- Side wall of an arc chute in a 660 V circuit breaker. Two walls hold ten steel splitter plates and one insulating grid between them.
- Datum: the fixed contact's centre for height, the front face of its copper bar for forward distance.
- Plate tabs: 7 x 2 mm, at heights 2 and 22 mm; the first plate is 9 mm forward, the others follow every 5.5 mm. The tabs reach 3.2 mm past the wall's inner face, and their ends are spread to lock.
- Grid tabs: 7 mm deep and 1.5 mm high, at height 35.75 mm, 14 and 50 mm forward.
- The wall slides into a housing groove 2.9 mm wide and 3 mm deep, from height -10.2 to 41.2 mm, whose floor is 8 mm behind the datum. A cover rib stands 65.2 mm forward.
- It faces the arc directly for milliseconds, and must not carry current between the plates.
- 36,000 a year.

The wall must insulate while an arc burns beside it, and must take staking without cracking. Vulcanised fibre does both: it is tough, and chars slightly instead of melting into a conducting film. It is die-cut from sheet.

At 2.5 mm thick it slides into the 2.9 mm groove and leaves 0.7 mm of each plate tab standing out to be spread. The outline is 73 x 51 mm, just inside groove and cover rib, so the chute is trapped without a fastener. Its corners are rounded to 1.5 mm.

Twenty slots of 2.2 x 7.2 mm take the plates, and two of 7.2 x 1.7 mm the grid, all with 0.2 mm of play for assembly by hand. The webs between neighbouring plate slots are 3.3 mm, more than the sheet's thickness, so the die does not tear them.

The part in CadQuery (millimetres):

```python
"""Chute wall, lying flat: x runs toward the back, y up. The brief's datum is at x = 116, y = 260."""

import cadquery as cq

PLAY = 0.2
CHUTE_WALL = 2.5
CHUTE_Y = (51, 124)
CHUTE_Z = (250, 301)
PLATES = 10
PLATE_T = 2
PLATE_PITCH = 5.5
PLATE_Y = 108
PLATE_TABS = (262, 282)
TAB = 7
GRID_Z = 295
GRID_T = 1.5
GRID_TABS = (66, 102)

CHUTE_SIDE = (
    cq.Workplane("XY", origin=(CHUTE_Y[0], CHUTE_Z[0], 0))
    .box(CHUTE_Y[1] - CHUTE_Y[0], CHUTE_Z[1] - CHUTE_Z[0], CHUTE_WALL, centered=False)
    .edges("|Z")
    .fillet(1.5)
)

plate_slots = (
    cq.Workplane("XY")
    .pushPoints([(PLATE_Y - PLATE_T / 2 - k * PLATE_PITCH, z) for k in range(PLATES) for z in PLATE_TABS])
    .rect(PLATE_T + PLAY, TAB + PLAY)
    .extrude(CHUTE_WALL)
)
grid_slots = (
    cq.Workplane("XY")
    .pushPoints([(y, GRID_Z + GRID_T / 2) for y in GRID_TABS])
    .rect(TAB + PLAY, GRID_T + PLAY)
    .extrude(CHUTE_WALL)
)

wall = CHUTE_SIDE.cut(plate_slots).cut(grid_slots)

result = wall
```
